Please design the fixed half of a hinge for an outdoor steel cabinet. The door lifts and drops on its hinges as well as swinging.

Take the vertical pin axis as datum. The cabinet's side wall, 1.5 mm galvanised steel, lies 6.5 mm from it. The wall is free for 60 mm behind the axis; in front, the door's flange covers it. The 4 mm pin is fixed in the door's knuckle and reaches 45.5 mm below it. With the door up, that knuckle ends 24 mm above the top of yours; with the door down, it rests on yours and turns there.

Two hinges sit 578 mm apart. At worst each takes 78 N sideways and 142 N down. The part is painted together with the cabinet, about 0.07 mm thick, and stands in the rain. Quantity: 120,000 a year.

One strip of 1.5 mm galvanised steel can be both knuckle and plate, so a progressive die curls it and it is spot welded to the wall.

The knuckle is 32.5 mm tall. With the door up, the pin still stands 45.5 − 24 = 21.5 mm inside it. Its bore is 4.7 mm: paint takes 0.14, and the rest lets two hinges 578 mm apart run without binding. The curl goes through 290°. The gap left is 2.7 mm across at the bore, so the 4 mm pin can't escape.

From the knuckle the sheet ramps at 30° down to the wall, and lies flat on it out to 23.5 mm behind the pin. The plate is 66 mm tall, about twice the knuckle, to spread the welds. Two 3.2 mm holes take the welding jig's pins.

The plate narrows to the knuckle's height 8 mm behind the pin. There 78 N sideways gives 78 × 8 / 12.2 mm³ = 51 MPa in bending, below the steel's 140 MPa yield.

The model, in CadQuery:

```python
"""Box leaf."""

from math import cos, radians, sin
import cadquery as cq

T = 1.5  # steel sheet, and its inside bend radius
BOX_W = 362
DOOR_W = 368
PIN_D = 4
PIN_PLAY = 0.7
PIN_X = -DOOR_W / 2 - T - PIN_D / 2
KNUCKLE, CURL, RAMP = 32.5, 290, 30
LEAF_L, LEAF_FROM, LEAF_TO, LEAF_HOLE_Y, LEAF_HOLE_PITCH = 66, 8, 23.5, 15, 26


def polar(radius, angle, centre=(0, 0)):
    """A point at a radius and an angle in degrees about a centre."""
    a = radians(angle)
    return (centre[0] + radius * cos(a), centre[1] + radius * sin(a))


bore = PIN_D + PIN_PLAY
stand_off = -PIN_X - BOX_W / 2

r_in, r_out, a = bore / 2, bore / 2 + T, radians(RAMP)

# centre of the bend between the ramp and the leaf
bend_x = stand_off - 2 * T
bend = (bend_x, (bend_x * cos(a) - (r_out - 2 * T)) / sin(a))

knuckle = (
    cq.Workplane("XY")
    .moveTo(*polar(r_out, -RAMP))
    .lineTo(*polar(2 * T, -RAMP, bend))
    .threePointArc(polar(2 * T, -RAMP / 2, bend), polar(2 * T, 0, bend))
    .lineTo(stand_off, LEAF_TO)
    .lineTo(stand_off - T, LEAF_TO)
    .lineTo(*polar(T, 0, bend))
    .threePointArc(polar(T, -RAMP / 2, bend), polar(T, -RAMP, bend))
    .lineTo(*polar(r_in, -RAMP))
    .threePointArc(polar(r_in, -RAMP - CURL / 2), polar(r_in, -RAMP - CURL))
    .lineTo(*polar(r_out, -RAMP - CURL))
    .threePointArc(polar(r_out, -RAMP - CURL / 2), polar(r_out, -RAMP))
    .close()
    .extrude(KNUCKLE)
)

leaf = (
    cq.Workplane("XY", origin=(stand_off - T, LEAF_FROM, 0))
    .box(T, LEAF_TO - LEAF_FROM, LEAF_L, centered=False)
)

# for the pins of the welding jig
holes = (
    cq.Workplane("YZ")
    .center(LEAF_HOLE_Y, LEAF_L / 2)
    .rarray(1, LEAF_HOLE_PITCH, 1, 2)
    .circle(1.6)
    .extrude(stand_off)
)

result = knuckle.union(leaf).edges("|X and >Y").fillet(1.5).cut(holes)
```
